- Job: when someone presses on a small battery, pass the push to the main circuit board below, so that the thin board under the battery hardly bends.
- That thin board is 0.3 mm thick and 8.5 mm wide. It is held only at one end, in connectors, and stands 11.3 mm out of their mouths.
- It lies parallel to the main board with 0.25 mm between them.
- The push is a fingertip's 2 N on top of the battery.
- The thin board is plugged in and drawn out along its length, and this part travels with it.
- Indoor and field use on a very light device; 50 a year.

With 0.25 mm of air beneath it, the thin board could bend that far at every press before anything stopped it. A film 0.2 mm thick leaves 0.05 mm: enough to slide in over the main board, and little enough that a press lands on the main board almost at once.

PET film with its own adhesive does this without a fixing, and it insulates. The part is a plain rectangle cut from sheet, 10 x 8 mm. It starts 1 mm from the connector mouths, so it can't jam against them, and stops 0.3 mm short of the free end. Across, it is 0.25 mm inside each edge, which allows for sticking it on by hand.

The model, in FreeCAD:

```python
"""Cell shim. Film under the cell tab, which passes a thumb's push on the cell to the main board"""

import FreeCAD as App
import Part
from FreeCAD import Vector

SHIM_L = 10
SHIM_W = 8
SHIM_T = 0.2

shim = Part.makeBox(SHIM_L, SHIM_W, SHIM_T, Vector(0, -SHIM_W / 2, 0))

result = shim
Part.show(result)
```
